Between charges, this part keeps pool water and dirt off the contacts of a robot's charging socket, down to 3 m, and it must stay on the machine when it is open. The datum is the top of the socket's flange, with a round neck 14 mm across and 3.2 mm high. The socket sits in the well of a turning knob, 38.4 mm across; the knob's ring, 26 mm in outer radius, rises to 7.2 mm, and to 7.6 mm once the knob's detent spring has lifted it through its 0.4 mm of play against the underside of the socket's flange; it must turn freely under whatever crosses it. In the robot's cover, 33 mm from the socket's axis and about 8 mm below the datum, there is a 3.8 mm hole through a 2.5 mm wall. Wet fingers pull it off before every charge, some hundreds of times, in chlorine and sun. The yearly need is 20,000.

A seal, a hinge and a tether in one piece want a rubber that stays soft in sun and chlorine, so it is pressed from silicone.

The cap's bore is 13 mm on the 14 mm neck, a stretch of 8 % that holds and seals it. Water pressure pushes it on harder. The disc is 37.2 mm across at its foot and 37.6 mm at its top, and fills the well, which widens upward as much, with about 0.6 mm to spare a side, which keeps leaves out. Its top is dished, and a bar 33 mm long across the dish gives wet fingers a grip.

A strap 12 mm wide and 1.8 mm thick leaves the rim at 8.2 mm height. At 7.6 mm it would lie 0.4 mm over the knob's ring when the knob is down, but the detent spring holds the knob up by just as much, and the ring would rub on the strap. At 8.2 mm the strap stays 0.6 mm clear of the raised ring. Beyond the ring it drops to the cover and ends in a 3.6 mm peg. The barb is 4.8 mm across and holds once it is through the 3.8 mm hole. A tip that ended 1.5 mm beyond its widest part would stay inside the 2.5 mm wall and leave nothing to take hold of. So the tip runs on as a tail 2.4 mm thick and 15 mm long, which is pulled from inside the cover before the robot is closed, and then cut off. The cap is plugged on the socket once the cover is in place. Silicone is soft enough for the barb to strip from the mould without a slide.

The model, in build123d:

```python
"""Socket cap. Plugs on the charging socket; its strap ends in a barbed peg in the top cover. z = 0 is on the socket's flange."""

import functools
import math
from build123d import *

WALL = 2.5
RAKE = 0.07
BOW = 900
DOME_ROWS = [(174, -158, 161.5, 126.4, 52, 34), (187.5, -151.5, 160.5, 117, 54, 36), (201, -115, 72, 119, 56, 52), (203, -32, 10, 24, 14, 14)]    # the control rows of a Bezier curve
KNOB_X = -94
KNOB_TOP = 221
TETHER_X = -61
PEG_D = 3.6
KNOB_FLOOR = 211


def tan(degrees):
    return math.tan(math.radians(degrees))


def ring(level, x0, x1, half, r0, r1, bow0=BOW, bow1=BOW, rake=RAKE):
    """An outline seen from above: front and rear bowed (or straight, with a bow of 0), sides straight, corners round. It lies at `level` at x = 0 and falls by `rake`."""
    cos = 1 / math.hypot(1, rake)
    plane = Plane((0, 0, level), x_dir=(1, 0, -rake), z_dir=(rake, 0, 1))
    edges, corners = [], []
    for tip, r, bow, way in ((x0 / cos, r0, bow0, 1), (x1 / cos, r1, bow1, -1)):
        spread = math.asin((half - r) / (bow - r)) if bow else 0
        cx = tip + way * (bow - (bow - r) * math.cos(spread))
        at = lambda turn, side: Vector(cx - way * r * math.cos(turn), side * (half - r + r * math.sin(turn)))
        edges.append(Edge.make_three_point_arc(at(spread, -way), Vector(tip, 0), at(spread, way)) if bow else Edge.make_line(at(0, -way), at(0, way)))
        edges += [Edge.make_three_point_arc(*(at(t, side) for t in (spread, spread / 2 + math.pi / 4, math.pi / 2)[:: side * way])) for side in (way, -way)]
        corners.append(cx)
    top, bottom = (Edge.make_line((corners[i], s * half), (corners[1 - i], s * half)) for i, s in ((0, 1), (1, -1)))
    return plane * Wire([edges[0], edges[1], top, edges[5], edges[3], edges[4], bottom, edges[2]])


@functools.cache
def dome(depth=0.0):
    """The domed top of the robot's cover, `depth` under its skin, in the robot's own coordinates: the socket's axis stands there at x = KNOB_X."""
    bezier = lambda t: [(1 - t) ** 3 * a + 3 * t * (1 - t) ** 2 * b + 3 * t * t * (1 - t) * c + t ** 3 * d for a, b, c, d in zip(*DOME_ROWS)]
    rings = []
    for i in range(11):
        row, low, high = (bezier(i / 10 + d) for d in (0, -0.01, 0.01))
        lean = [math.atan2(high[0] - low[0], abs(high[k] - low[k])) for k in (1, 2, 3)]
        x0, x1, half = (depth * math.sin(a) for a in lean)
        rings.append(ring(row[0] - depth * math.cos(lean[2]), row[1] + (x0 + half) / 2, row[2] - (x1 + half) / 2, row[3] - half, row[4] - half, row[5] - half))
    return Solid.make_loft(rings)


def dome_z(x, y, depth=0.0):
    return max(point.Z for point, _ in dome(depth).find_intersection_points(Axis((x, y, 0), (0, 0, 1))))


def pad(x0, x1, y0, y1, z0, z1, r=0.0, draft=1.0, plane=Plane.XY):
    """A block with round corners that narrows from z0 to z1."""
    wires = []
    for z, less in ((z0, 0), (z1, abs(z1 - z0) * tan(draft))):
        a, b, c, d = min(x0, x1) + less, max(x0, x1) - less, min(y0, y1) + less, max(y0, y1) - less
        wire = Wire.make_polygon([(a, c, z), (b, c, z), (b, d, z), (a, d, z)])
        wires.append(plane * (Face(wire).fillet_2d(max(r - less, 0.3), wire.vertices()).outer_wire() if r else wire))
    return Solid.make_loft(wires, ruled=True)


def turned(points, at=(0, 0, 0)):
    """A half section of (radius, z) points, revolved about an upright axis."""
    return Solid.revolve(Face(Wire.make_polygon([(at[0] + r, at[1], at[2] + z) for r, z in points])), 360, Axis(at, (0, 0, 1)))


POST_TOP = KNOB_FLOOR + 0.4
SOCKET_FLANGE, SOCKET_NECK = (30, 2.4), (14, 3.2)

base = POST_TOP + SOCKET_FLANGE[1]
top, end, foot = KNOB_TOP + 1 - base, TETHER_X - KNOB_X, dome_z(TETHER_X + 3.5, 0) + 0.1 - base    # the knob's spring lifts its ring by 0.4; the strap clears it by 0.6
with BuildPart() as cap:
    with BuildSketch(Plane.XZ):
        Polygon((SOCKET_NECK[0] / 2 - 0.5, 0), (18.6, 0), (18.8, top), (17, top), (14.5, top - 3), (0, top - 3), (0, SOCKET_NECK[1]), (SOCKET_NECK[0] / 2 - 0.5, SOCKET_NECK[1]), align=None)
    revolve(axis=Axis.Z)
    add(pad(-2.6, 2.6, -16.5, 16.5, top - 3.2, top + 1.2, 2, 10))    # the grip
    add(pad(17.2, end + 2.5, -6, 6, top, top + 1.8, 2.5, 0))
    add(pad(end - 2.8, end + 2.5, -6, 6, top, foot, 2.5, 1.5))
    r, neck, tail = PEG_D / 2, foot - WALL - 0.6, 15    # the tail pulls the barb through the cover, and is then cut off
    add(turned([(0, foot), (r, foot), (r, neck), (r + 0.6, neck), (r + 0.6, neck - 0.5), (r - 0.6, neck - 2), (r - 0.6, neck - 2 - tail), (0, neck - 2 - tail)], (end, 0, 0)))

result = cap.part
```
